Two propeller blades fold on M5 bolts that stand in a hub. This part ties the upper ends of those bolts together, so that they are held on both sides of the blade.

- The countersunk bolts lie 34 mm either side of the shaft axis. The part rests on the 8 mm sleeves round them, and the heads must not stand proud.
- Blade roots under it are 26 mm wide.
- Below the middle are four M4 cap screws on a 23 mm circle: two on the line of the pivots, two square to it. A 3 mm hexagon key must reach all four with this part fitted, so that the propeller comes off in one piece.
- Each blade pulls 2.8 kN; count on half of it here.
- Used outdoors on a crop sprayer, 6,000 a year.

A flat tie is enough, so it is laser cut from 4 mm 6061-T6, then drilled and countersunk in a jig, tumbled and anodised.

The ends are 26 mm rounds that cover the blade roots. Between them the strap narrows to 18 mm, with 8 mm fillets. That waist leaves the two outer screws open: the key's corners pass 0.8 mm from the strap's edge. The two screws on the centre line are reached through 4.5 mm holes, which pass the key but not the heads.

Those holes make the weakest section: (18 − 4.5) × 4 = 54 mm², so 1.4 kN gives 26 MPa.

The countersinks are 11.2 mm wide and 2.9 mm deep. They sink the M5 heads and centre the strap on its bolts.

CAD program (FreeCAD, mm):

```python
"""Hub strap."""

import math
import FreeCAD as App
import Part
from FreeCAD import Vector

BLADE_PIVOT = 34
HUB_W = 26
HUB_CIRCLE = 23  # four M4 on the motor's bell
HUB_HOLES = [(i * HUB_CIRCLE / 2, j * HUB_CIRCLE / 2) for i, j in ((1, 0), (0, 1), (-1, 0), (0, -1))]
STRAP_T, STRAP_WAIST = 4, 18
WAIST_R = 8
CLEAR = {3: 3.4, 4: 4.5, 5: 5.5}
EZ = Vector(0, 0, 1)


def tan(angle):
    return math.tan(math.radians(angle))


def pin(start, way, d, length, draft=0.0):
    """A round boss or hole from start along way, which narrows by the draft."""
    if draft:
        return Part.makeCone(d / 2, d / 2 - length * tan(draft), length, start, way)
    return Part.makeCylinder(d / 2, length, start, way)


def arc(a, b, c):
    """An arc in the base plane from a through b to c."""
    return Part.Arc(Vector(*a), Vector(*b), Vector(*c)).toShape()


# Centre of a waist fillet, seen from the blade pivot
dx = STRAP_WAIST / 2 + WAIST_R
dy = math.sqrt((HUB_W / 2 + WAIST_R) ** 2 - dx ** 2)

# Ends and middle of the fillet arc in the +x +y quarter
x1, y1 = STRAP_WAIST / 2, BLADE_PIVOT - dy
half = math.atan2(dy, dx) / 2
x2, y2 = dx - WAIST_R * math.cos(half), y1 + WAIST_R * math.sin(half)
k = (HUB_W / 2) / (HUB_W / 2 + WAIST_R)
x3, y3 = k * dx, BLADE_PIVOT - k * dy
tip = BLADE_PIVOT + HUB_W / 2

outline = Part.Wire([
    Part.LineSegment(Vector(x1, -y1, 0), Vector(x1, y1, 0)).toShape(),
    arc((x1, y1, 0), (x2, y2, 0), (x3, y3, 0)),
    arc((x3, y3, 0), (0, tip, 0), (-x3, y3, 0)),
    arc((-x3, y3, 0), (-x2, y2, 0), (-x1, y1, 0)),
    Part.LineSegment(Vector(-x1, y1, 0), Vector(-x1, -y1, 0)).toShape(),
    arc((-x1, -y1, 0), (-x2, -y2, 0), (-x3, -y3, 0)),
    arc((-x3, -y3, 0), (0, -tip, 0), (x3, -y3, 0)),
    arc((x3, -y3, 0), (x2, -y2, 0), (x1, -y1, 0)),
])
part = Part.Face(outline).extrude(EZ * STRAP_T)

# A key reaches the two hub screws under the strap through these holes
for x, y in HUB_HOLES[1::2]:
    part = part.cut(pin(Vector(x, y, 0), EZ, CLEAR[4], STRAP_T))

for y in (-BLADE_PIVOT, BLADE_PIVOT):
    part = part.cut(pin(Vector(0, y, 0), EZ, CLEAR[5], STRAP_T))
    part = part.cut(pin(Vector(0, y, STRAP_T), -EZ, 11.2, 2.9, 45))

result = part
Part.show(result)
```
